This piece holds a communication card in a cabinet slot and forms its front. Datum, in mm: front face (y 0, back positive), centreline (x), standoff seats (z 0).

The cabinet has M3 holes at x ±56, z 14.05, with a 104 wide opening between. The board, 98 wide and ending at y 63.2, stands on four standoffs at x ±44.25, y 8.2 and 58.2. Their brass M3 studs are 6 long, the first 0.75 unthreaded, tightened to 0.5 N m.

Through the front come a 12 mm barrel at x −35.3, z 15.5, and, at z 13.3, two 11.3 wide dial faces at x −11.4 and 0, a 3.9 rotor at 16.3 and 3 mm lamps at 30.9 and 38. The dials start at y 1.6. Solder tails at x 17 to 29, y 55 to 60 stay open from below.

The barrel, fixed to the board, is pulled forward with 50 N and twisted with 0.6 N m. Dry, alcohol wipes. 600 a year.

One bent sheet gives both the front and the standoff seats, with no joint to upset the alignment. I take 1.2 mm stainless 304, which fits ahead of the dials at 1.6 mm and needs no plating. At 600 a year a turret punch and a brake do it without a dedicated blanking die.

The pull acts 16.1 mm above the shelf's middle, so the bend sees 0.8 N m. If its left half carries all of that, the stress is 68 MPa. The twist adds at most 32 MPa; yield is about 205 MPa.

Plain sheet would engage only 0.45 mm of stud thread. Tapped collars, drawn 0.8 mm down, give 1.25 mm: about 1.6 kN to strip, against 830 N from tightening. The front pair lies 3.7 mm from the bend, so the die needs pockets for them.

Reliefs of 1.5 x 3 mm end the bend where the 98 mm shelf meets the 122 mm plate. A notch 79 x 10.5 mm bares the solder tails and leaves a 9.5 mm tongue under each rear standoff.

CAD program (build123d, mm):

```python
"""Bracket. Here z 0 is at the tips of the standoffs' studs, 6 mm below the standoff seats: take 6 off for the brief's z."""

from build123d import *

M3 = 3
STANDOFF_H = 6
STANDOFF_STUD = 6
SHEET, BEND_R = 1.2, 1.2
PLATE_W, PLATE_H, CORNER = 122, 30.5, 1
SHELF_Z = STANDOFF_STUD - SHEET
PLATE_MID = SHELF_Z + PLATE_H / 2
NOTCH_W, NOTCH_D = 79, 10.5
RELIEF_W, RELIEF_H = 1.5, 3  # bend reliefs
COLLAR_H = 0.8  # the studs have no nuts: each holds in a tapped collar drawn under the shelf
FIX_PITCH, FIX_D = 112, 3.5  # two M3 screws hold the faceplate on the cabinet
PLUG_HOLE, RATE_HOLE, LAMP_HOLE = 13, 4.5, 3.5
WINDOW_W, WINDOW_H = 22.6, 11
BOARD_W, BOARD_D, BOARD_T, BOARD_FRONT = 98, 60, 1.6, 3.2
BOARD_REAR = BOARD_FRONT + BOARD_D
BOARD_Z = STANDOFF_STUD + STANDOFF_H
DECK = BOARD_Z + BOARD_T  # the face that the parts stand on
MOUNT_PITCH = 88.5
MOUNT_INSET = 5
MOUNTS = [(s * MOUNT_PITCH / 2, y) for y in (BOARD_FRONT + MOUNT_INSET, BOARD_REAR - MOUNT_INSET) for s in (-1, 1)]
PLUG_AT, PLUG_AXIS = (-35.3, 13.2), 7.9
SWITCH_X = (-11.4, 0, 16.3)
DIAL_AXIS = 5.7
DIAL_Z, WINDOW_X = DECK + DIAL_AXIS, (SWITCH_X[0] + SWITCH_X[1]) / 2
LAMP_X = (30.9, 38)
DOWN = (Align.CENTER, Align.CENTER, Align.MAX)
PLATE_HOLES = [(PLUG_AT[0], DECK + PLUG_AXIS, PLUG_HOLE), (SWITCH_X[2], DIAL_Z, RATE_HOLE),
               *[(x, DIAL_Z, LAMP_HOLE) for x in LAMP_X], *[(s * FIX_PITCH / 2, PLATE_MID, FIX_D) for s in (-1, 1)]]


def front(y, z=0):
    """A sketch plane seen from the front, at depth y; it extrudes toward the viewer."""
    return Plane((0, y, z), x_dir=(1, 0, 0), z_dir=(0, -1, 0))


def openings(play=0):
    with BuildSketch() as cuts:
        for x, z, d in PLATE_HOLES:
            with Locations((x, z)):
                Circle(d / 2 + play)
        with Locations((WINDOW_X, DIAL_Z)):
            Rectangle(WINDOW_W + 2 * play, WINDOW_H + 2 * play)
    return cuts.sketch


outer = BEND_R + SHEET
with BuildPart() as bracket:
    with BuildSketch(front(SHEET)) as plate:
        with Locations((0, PLATE_MID)):
            Rectangle(PLATE_W, PLATE_H)
        chamfer(plate.vertices(), CORNER)
        with Locations((0, SHELF_Z)):
            Rectangle(BOARD_W, 2 * outer, mode=Mode.SUBTRACT)
            with GridLocations(BOARD_W + RELIEF_W, 0, 2, 1):
                Rectangle(RELIEF_W, 2 * RELIEF_H, mode=Mode.SUBTRACT)
        add(openings(), mode=Mode.SUBTRACT)
    extrude(amount=SHEET)
    with BuildSketch(Plane.YZ):  # the bend
        with Locations((outer, SHELF_Z + outer)):
            Circle(outer)
            Circle(BEND_R, mode=Mode.SUBTRACT)
            Rectangle(outer, outer, align=Align.MAX, mode=Mode.INTERSECT)
    extrude(amount=BOARD_W / 2, both=True)
    with BuildSketch(Plane.XY.offset(SHELF_Z)) as shelf:
        with Locations((0, BOARD_REAR)):
            Rectangle(BOARD_W, BOARD_REAR - outer, align=(Align.CENTER, Align.MAX))
            Rectangle(NOTCH_W, 2 * NOTCH_D, mode=Mode.SUBTRACT)
        chamfer(shelf.vertices().group_by(Axis.Y)[-1], CORNER)
    extrude(amount=SHEET)
    with Locations(*[(x, y, SHELF_Z) for x, y in MOUNTS]):
        Cylinder((M3 + SHEET) / 2, COLLAR_H, align=DOWN)
        Hole(M3 / 2)

result = bracket.part
```
